At each end of its swing, a robot's turret carries a steel lug against a pin on the fixed base. Heights are from the floor.
- The pin sits in a 25 mm reamed bore from 147 up to 187, held by an M6 set screw at 167.
- Above the bore is a 29 mm well, open at the top at 207.
- The lug spans 224 to 239 and pushes sideways at 231.5.
- A rubbery sleeve, 21 mm outside, covers the pin from 221 to 239.
- The drive alone can push with 2.6 kN. This must leave no mark.
- In a crash the moving arm brings 110 J. The base must never feel more than 20 kN, and nothing may break off.
- A technician swaps the pin on site, so it must be cheap. 300 a year, plus spares.

A stiff pin would hand the whole blow to the base, so this one is a fuse: it stays straight under the drive and bends in a crash. Soft S235 bends a long way before it cracks; a hardened pin might snap.

The waist tapers from 19 mm at its root to 15 mm over 20 mm, and the pin stays 15 mm to the top. At the 15 mm end the load's lever is 21.5 mm. S235 bar over 16 mm thick is good for 225 MPa, so yield begins at 225 × π × 15³ / 32 / 21.5 = 3.5 kN. The root comes out nearly the same, so the bend spreads along the taper. A full plastic hinge takes about 6 kN. At that force 110 J needs 18 mm, and less as the steel hardens; a crash test must confirm it.

Most of the waist stands inside the well, free to lean. A 27 mm collar sets the height, and the shank is 0.04 mm under its bore, so the pin lifts out. It is simply turned from bar and blackened.

The model, in build123d:

```python
"""Stop pin."""

from build123d import *

SLIP = 0.04  # a pilot is this much under its bore
STOP_FOOT = 147
STOP_SEAT = 187
STOP_TOP = 239
STOP_SHANK = 25
STOP_COLLAR = (27, 3)
STOP_WAIST = (19, 20)
STOP_PIN = 15


def broken(profile):
    """A turned outline (r, z, chamfer) as plain points."""
    points = []
    for before, corner, after in zip(profile[-1:] + profile[:-1], profile, profile[1:] + profile[:1]):
        here = Vector(corner[:2])
        sides = (before, after) if corner[2:] else ()
        points += [tuple(here + (Vector(p[:2]) - here).normalized() * corner[2])[:2] for p in sides] or [corner]
    return points


def turn(profile):
    """Revolves an outline (r, z, chamfer) about z."""
    with BuildSketch(Plane.XZ) as section:
        Polygon(*broken(profile), align=None)
    revolve(section.sketch, Axis.Z)


def pilot(d, slip=SLIP):
    return (d - slip) / 2


STOP_ROOT = STOP_SEAT + STOP_COLLAR[1]
STOP_PIN_OUTLINE = [(0, STOP_FOOT + 1), (pilot(STOP_SHANK), STOP_FOOT + 1, 1), (pilot(STOP_SHANK), STOP_SEAT), (STOP_COLLAR[0] / 2, STOP_SEAT), (STOP_COLLAR[0] / 2, STOP_ROOT), (STOP_WAIST[0] / 2, STOP_ROOT, 1.5),
                    (STOP_PIN / 2, STOP_ROOT + STOP_WAIST[1]), (STOP_PIN / 2, STOP_TOP, 1), (0, STOP_TOP)]

with BuildPart() as pin:
    turn(STOP_PIN_OUTLINE)

result = pin.part
```
